This part carries the two motors of a laser scanning head and ties them to the projector's base plate. Datum: its outer corner on the plate, z up, with the part toward −x and +y.

- Motor X: cylinder Ø16.96, axis parallel to y at x = −19.5, z = 12.5, entering from the −y side.
- Motor Y: the same cylinder, axis parallel to x at y = 19.5, z = 20.5, entering from the +x side.
- Each motor must turn and slide by hand, then lock with a hand tool against 3.75 mN m and van knocks.
- The beam enters from −x and leaves toward +y; keep both sides open.
- M3 screws come up through the plate, which is drilled to suit.
- About 7 W from each motor must reach the plate.
- Room: 35 x 35 x 45 mm. Mass: under 30 g.
- 3,000 a year.

Two motors at right angles and two open sides make an L. I saw it from extruded 6061-T6 angle, 5 mm thick with 29.5 mm arms, 37 mm high. A solid block would be over three quarters chips. Finished, it has about 7.2 cm³, or 19 g, and aluminium carries the heat well.

Each arm has a Ø17 bore, 0.04 mm over the motor, with chamfered edges. A 2 mm slit runs from the top face into the bore, and an M3 screw 4.5 mm below that face draws it shut. Loosened, the motor turns and slides; tightened, it's held by friction, with no slots or flanges.

The arm ends 1.5 mm beyond the bore, and this web is the hinge. The screw's Ø3.4 clearance hole leaves 0.8 mm of wall each side. On the X arm the screw sits 20 mm above the bore's axis, so that jaw is soft and needs a light, set torque.

One M3 hole, 6 mm deep, under each arm pulls both onto the plate for heat.

The model, in FreeCAD:

```python
"""Bracket."""

import math

import FreeCAD as App
import Part
from FreeCAD import Vector

ARM, WALL, HEIGHT = 29.5, 5, 37
SECTION_R, EDGE = 0.4, 0.3
AXIS_OUT = 19.5  # each motor's axis from the outer face of the other arm
X_HEIGHT, AXIS_GAP = 12.5, 8
Y_HEIGHT = X_HEIGHT + AXIS_GAP
CLAMP_D = 17
SLIT_FROM, SLIT = 22, 2
CLAMP_HEIGHT = 32.5
M3 = 3
M3_CLEAR = 3.4
CLAMP_TAPPED = 13.5
FOOT_X, FOOT_Y, FOOT_TAPPED = 10, 22.5, 6  # one M3 fixing hole under each arm, so that both pass their heat to the base plate
FOOT_HOLES = [(-FOOT_X, WALL / 2), (-WALL / 2, FOOT_Y)]
LEAD_IN = 0.3
SECTION = [(0, 0), (0, ARM), (-WALL, ARM), (-WALL, WALL), (-ARM, WALL), (-ARM, 0)]


def make_section():
    """The extruded angle."""
    corners = [Vector(x, y, 0) for x, y in SECTION]
    edges = []
    for i, corner in enumerate(corners):
        following = corners[(i + 1) % len(corners)]
        back = (corners[i - 1] - corner).normalize()
        ahead = (following - corner).normalize()
        start = corner + back * SECTION_R
        middle = corner + (back + ahead) * (SECTION_R * (1 - math.sqrt(0.5)))
        end = corner + ahead * SECTION_R
        edges.append(Part.Arc(start, middle, end).toShape())
        edges.append(Part.LineSegment(end, following - ahead * SECTION_R).toShape())
    return Part.Face(Part.Wire(edges))


# Outer end of each clamp screw and the direction it goes in
CLAMP_SEATS = [
    (Vector(-ARM, WALL / 2, CLAMP_HEIGHT), Vector(1, 0, 0)),
    (Vector(-WALL / 2, ARM, CLAMP_HEIGHT), Vector(0, -1, 0)),
]

bracket = make_section().extrude(Vector(0, 0, HEIGHT))
ends = [e for e in bracket.Edges if abs(e.CenterOfMass.z - HEIGHT / 2) > HEIGHT / 4]
bracket = bracket.makeChamfer(EDGE, ends)

# Motor bores
bracket = bracket.cut([
    Part.makeCylinder(CLAMP_D / 2, WALL, Vector(-AXIS_OUT, 0, X_HEIGHT), Vector(0, 1, 0)),
    Part.makeCylinder(CLAMP_D / 2, WALL, Vector(0, AXIS_OUT, Y_HEIGHT), Vector(-1, 0, 0)),
])
rims = [e for e in bracket.Edges
        if isinstance(e.Curve, Part.Circle) and abs(e.Curve.Radius - CLAMP_D / 2) < 1e-4]
bracket = bracket.makeChamfer(LEAD_IN, rims)

# Clamp slits, from each bore up through the top
bracket = bracket.cut([
    Part.makeBox(SLIT, WALL, HEIGHT, Vector(-SLIT_FROM - SLIT, 0, X_HEIGHT)),
    Part.makeBox(WALL, SLIT, HEIGHT, Vector(-WALL, SLIT_FROM, Y_HEIGHT)),
])

# Screw holes
for seat, inward in CLAMP_SEATS:
    bracket = bracket.cut(Part.makeCylinder(M3 / 2, CLAMP_TAPPED, seat, inward))
    bracket = bracket.cut(Part.makeCylinder(M3_CLEAR / 2, ARM - SLIT_FROM, seat, inward))
for x, y in FOOT_HOLES:
    bracket = bracket.cut(Part.makeCylinder(M3 / 2, FOOT_TAPPED, Vector(x, y, 0)))

result = bracket
Part.show(result)
```
